- Houses the charging and venting valve of a nitrogen spring.
- Heights are from the spring's base. It goes up an M6 x 1 hole with a 5 mm core, tapped to 15 mm. The first 6 mm must stay free for a screw.
- Stop in the hole: a cone at 30° to the axis, from 5 mm diameter at 16.5 mm to a 4.2 mm bore that ends at 19.5 mm. Above that is open gas room, 8.2 mm across.
- Seals in the 4.2 mm bore with a 3 x 0.8 O-ring.
- Holds a loose poppet: head 2.8 mm across and 1.75 mm long; below it an O-ring of 1 x 0.6, to be squeezed to 0.45 mm; then a 1.35 mm land and a 1.1 mm stem reaching 5 mm below the seat. It lifts 1 mm and must not fall out.
- A venting pin must reach the stem from below.
- Gas at up to 600 bar pushes the valve down with 830 N.
- Yearly need: 20,000.

Whatever lies above the thread has to enter a 5 mm core hole, so it is slim, and the body is turned from stainless bar. The thread is 5 mm long and starts 7 mm over the base. Tightened to 1.5 N m through a 3 mm hexagon socket, it should clamp the cone with about 1,150 N, an estimate to be tested, against 830 N of gas.

The O-ring sits in a 3 mm groove, squeezed 25%. Its free outside is 4.6 mm, so it clears the thread's crests on the way in.

Inside, a 1.4 mm throat opens onto a flat seat. A step 0.45 mm above it stops the poppet's head and so sets the seat O-ring's squeeze. The cage above has a 0.4 mm wall, thin enough to stake: three tabs are folded in behind the poppet, leaving 1 mm of lift. The cage is 3.9 mm outside, slimmer than the nose, so that staking cannot make it bind in the bore.

The part in build123d (millimetres):

```python
"""Valve body. Its z = 0 is the socket end, 7 mm over the spring's base; VALVE_Z, CORE_L and BOSS_TOP are heights from that base."""

from math import radians, tan
from build123d import *

PLAY = 0.05  # of the nose in its bore
DRILL_ANGLE = 140  # ends of blind holes
LEAD = tan(radians(30))  # slope of the lead-ins that seals pass
PORT_D, PORT_PITCH = 6, 1  # ISO 261 M6, for the fixing screw or the charging adapter
CORE_D = PORT_D - PORT_PITCH
CORE_L = 16.5
VALVE_BORE = 4.2
BOSS_TOP = 19.5
VALVE_Z, VALVE_THREAD_L, SHANK_D, NOSE_D = 7, 5, 4.9, VALVE_BORE - PLAY
UNDERCUT_D, UNDERCUT_W = 4.7, 2  # thread relief
SOCKET_AF, SOCKET_L, PILOT_D, PILOT_L = 3, 3, 3.1, 8.5  # for an ISO 2936 key of 3
VALVE_GROOVE_D = 3
VALVE_GROOVE_Z = 10.7
VALVE_GROOVE_W = 1.1
THROAT_D, SEAT_D, SEAT_Z, CAGE_D, RIM_D = 1.4, 2.5, 12.5, 3.1, 3.9  # the seat is flat
TABS, TAB_W, TAB_L = 3, 1, 1
CONE_Z = CORE_L - VALVE_Z + (CORE_D - SHANK_D) / 2 / LEAD
NOSE_END = BOSS_TOP - VALVE_Z
WAIST_W = 0.45
POPPET_L = 2.2
LIFT = 1
STOP_Z = SEAT_Z + WAIST_W
TAB_Z = SEAT_Z + POPPET_L + LIFT
VALVE_L = TAB_Z + TAB_L
THREAD_CHAMFER = (PORT_D - SHANK_D) / 2 * LEAD
UNDERCUT_Z = VALVE_THREAD_L + THREAD_CHAMFER
VALVE_OUTLINE = [  # thread end, shank, stop cone, nose, and the cage, which is slimmer so that staking can't make it bind
    (PORT_D, VALVE_THREAD_L), (SHANK_D, UNDERCUT_Z), (SHANK_D, CONE_Z), (NOSE_D, CONE_Z + (SHANK_D - NOSE_D) / 2 / LEAD),
    (NOSE_D, NOSE_END), (RIM_D, NOSE_END + (NOSE_D - RIM_D) / 2 / LEAD), (RIM_D, VALVE_L),
]
UP = (Align.CENTER, Align.CENTER, Align.MIN)


def turned(*corners):
    """A solid of revolution from its (diameter, height) corners."""
    with BuildPart() as solid:
        with BuildSketch(Plane.XZ):
            Polygon(*[(d / 2, z) for d, z in corners], align=None)
        revolve(axis=Axis.Z)
    return solid.part


def band(inner, outer, z, width):
    return turned((inner, z), (outer, z), (outer, z + width), (inner, z + width))


def point_length(d):
    return d / 2 / tan(radians(DRILL_ANGLE / 2))


def drilled(d, depth):
    return turned((0, 0), (d, 0), (d, depth), (0, depth + point_length(d)))


staked = True

with BuildPart() as valve:
    add(turned((0, 0), (SHANK_D, 0), (PORT_D, THREAD_CHAMFER), *VALVE_OUTLINE, (0, VALVE_L)))
    add(band(UNDERCUT_D, PORT_D, UNDERCUT_Z, UNDERCUT_W), mode=Mode.SUBTRACT)
    add(band(VALVE_GROOVE_D, PORT_D, VALVE_GROOVE_Z, VALVE_GROOVE_W), mode=Mode.SUBTRACT)
    add(drilled(PILOT_D, PILOT_L), mode=Mode.SUBTRACT)
    Hole(THROAT_D / 2)
    with Locations((0, 0, VALVE_L)):  # cage, stop and seat
        CounterBoreHole(SEAT_D / 2, CAGE_D / 2, VALVE_L - STOP_Z, VALVE_L - SEAT_Z)
    with BuildSketch():
        RegularPolygon(SOCKET_AF / 2, 6, major_radius=False)
    extrude(amount=SOCKET_L, mode=Mode.SUBTRACT)
    if staked:  # tabs, lanced from the cage's rim and folded in behind the poppet
        wall = (RIM_D - CAGE_D) / 2
        with Locations((0, 0, TAB_Z + wall)), PolarLocations(RIM_D / 2, TABS):
            Box(2 * TAB_L, TAB_W, TAB_L, align=UP, mode=Mode.SUBTRACT)
        with Locations((0, 0, TAB_Z)), PolarLocations((RIM_D - wall) / 2, TABS):
            Box(TAB_L - wall / 2, TAB_W, wall, align=(Align.MAX, Align.CENTER, Align.MIN))

result = valve.part
```
